- Side member of a deck chair's back frame, one each side: 40,000 a year. Its lower end is a front foot, 380 mm below the main pivot.
- Datum: main pivot axis; x up the rail, in mm.
- Pivots at x 0 (17 mm head on the outer side) and x 555 (14.5 mm head on the inner side). Each is an 8 mm sleeve; the heads are 2 thick and must not stand out. Each sleeve leaves 17 for this rail, including 1 of play.
- Cross members meet the inner face on the centre line with round-ended tenons 24.8 (along x) x 9.8 x 14, at x -331, 765.5 and 816.
- Between the moving members on either side there is 25, including a 2 mm washer at each.
- Load: someone perching on the seat's front edge puts 500 N on the foot, 276 ahead of the main pivot.
- Outdoors all season.

The foot load bends the rail most at the main pivot: 500 N x 276 mm is 138 N m. A planed acacia section of 35 x 20 mm, less the pivot hole and its counterbore, has a modulus of about 3,930 mm³, so the stress is 35 MPa, well below the 90 MPa or so at which clear wood breaks.

At 20 mm thick, the rail leaves 2.5 mm on each side for a 2 mm washer. Both pivot holes are 8.2 mm. Their counterbores, 18 x 4 mm, go in opposite faces, as the heads do, and leave 16 mm of wood on each sleeve.

The three mortises are 25 x 10 x 15 mm with round ends, as a router leaves them. Since everything lies on the centre line, the rail turned over fits the other side, and one part does for both. It is 1,230 mm long, with ends rounded to 10 mm and edges to 3 mm.

CAD program (FreeCAD, mm):

```python
"""Back rail."""

import FreeCAD as App
import Part
from FreeCAD import Vector

RAIL_W, RAIL_T = 35, 20
END_R, EDGE_R = 10, 3
BACK_FOOT, BACK_HEAD = 380, 850
PROP_PIVOT = 555  # up the back rail from the main pivot
INNER, OUTER = 1, -1  # the face in which a pivot's head is sunk
BACK_PIVOTS = [(0, OUTER), (PROP_PIVOT, INNER)]
BAR_W = 35
HEAD_W = 56
SLOT = 5  # the sling passes between two bars
HEAD_RAIL_AT = BACK_HEAD - 34
TOP_BAR_AT = HEAD_RAIL_AT - HEAD_W / 2 - SLOT - BAR_W / 2
FOOT_BAR_AT = 49 - BACK_FOOT
BACK_MORTISES = [(FOOT_BAR_AT, 0), (TOP_BAR_AT, 0), (HEAD_RAIL_AT, 0)]
MORTISE_W, MORTISE_T, MORTISE_DEEP = 25, 10, 15
PIVOT_HOLE, SINK_D, SINK_DEEP = 8.2, 18, 4
start = -BACK_FOOT
end = BACK_HEAD
pivots = BACK_PIVOTS
mortises = BACK_MORTISES


def mortise(x, y):
    r = MORTISE_T / 2
    c = MORTISE_W / 2 - r
    z = RAIL_T / 2
    a, b = Vector(x - c, y - r, z), Vector(x + c, y - r, z)
    d, e = Vector(x + c, y + r, z), Vector(x - c, y + r, z)
    outline = Part.Wire([
        Part.LineSegment(a, b).toShape(),
        Part.Arc(b, Vector(x + c + r, y, z), d).toShape(),
        Part.LineSegment(d, e).toShape(),
        Part.Arc(e, Vector(x - c - r, y, z), a).toShape(),
    ])
    return Part.Face(outline).extrude(Vector(0, 0, -MORTISE_DEEP))


part = Part.makeBox(end - start, RAIL_W, RAIL_T, Vector(start, -RAIL_W / 2, -RAIL_T / 2))
upright = [e for e in part.Edges if abs(e.CenterOfMass.z) < 1e-3]
part = part.makeFillet(END_R, upright)
rims = [e for e in part.Edges if abs(e.CenterOfMass.z) > RAIL_T / 2 - 1e-3]
part = part.makeFillet(EDGE_R, rims)

for x, face in pivots:
    top = Vector(x, 0, face * RAIL_T / 2)
    down = Vector(0, 0, -face)
    part = part.cut(Part.makeCylinder(PIVOT_HOLE / 2, RAIL_T, top, down))
    part = part.cut(Part.makeCylinder(SINK_D / 2, SINK_DEEP, top, down))

for x, y in mortises:
    part = part.cut(mortise(x, y))

result = part
Part.show(result)
```
